An aluminium piston head, 44.5 mm across, must never rub on its 45 mm anodised aluminium bore, and this bearing, in a groove 3.15 mm wide and 42 mm at its root, keeps them apart. It slides 15.7 mm each way in grease for 300,000 cycles between services, between -20 and 80 °C, with up to about 530 N sideways. It has to go on over the solid head; at 6,000 a year it is also a service spare.

Acetal slides well on anodised aluminium and is springy enough to open over the head, so the band is a moulded ring with one split. It is 3 mm wide and 42 mm inside, and fills the groove with 0.15 mm of side play.

Outside it measures 44.75 mm. It meets the bore before the 44.5 mm head can, yet leaves 0.25 mm in all for the bore's coating and for swelling. The sideways load spreads over 44.75 x 3 mm, about 4 MPa.

The split is 1.5 mm. Warming by 60 degrees lengthens the band by about 0.9 mm, so the gap does not close and jam it in the bore.

The part in OpenSCAD (millimetres):

```openscad
// Piston band.

$fn = 192;

RING_W = 3;
RING_GAP = 1.5;
RING_PLAY = 0.25;
BORE = 45;
BAND_T = 1.5;

module ring(bore, wall) {
    linear_extrude(RING_W)
        difference() {
            circle(d = bore - RING_PLAY);
            circle(d = bore - 2 * wall);
            translate([0, -RING_GAP / 2])
                square([bore, RING_GAP]);
        }
}

ring(BORE, BAND_T);
```
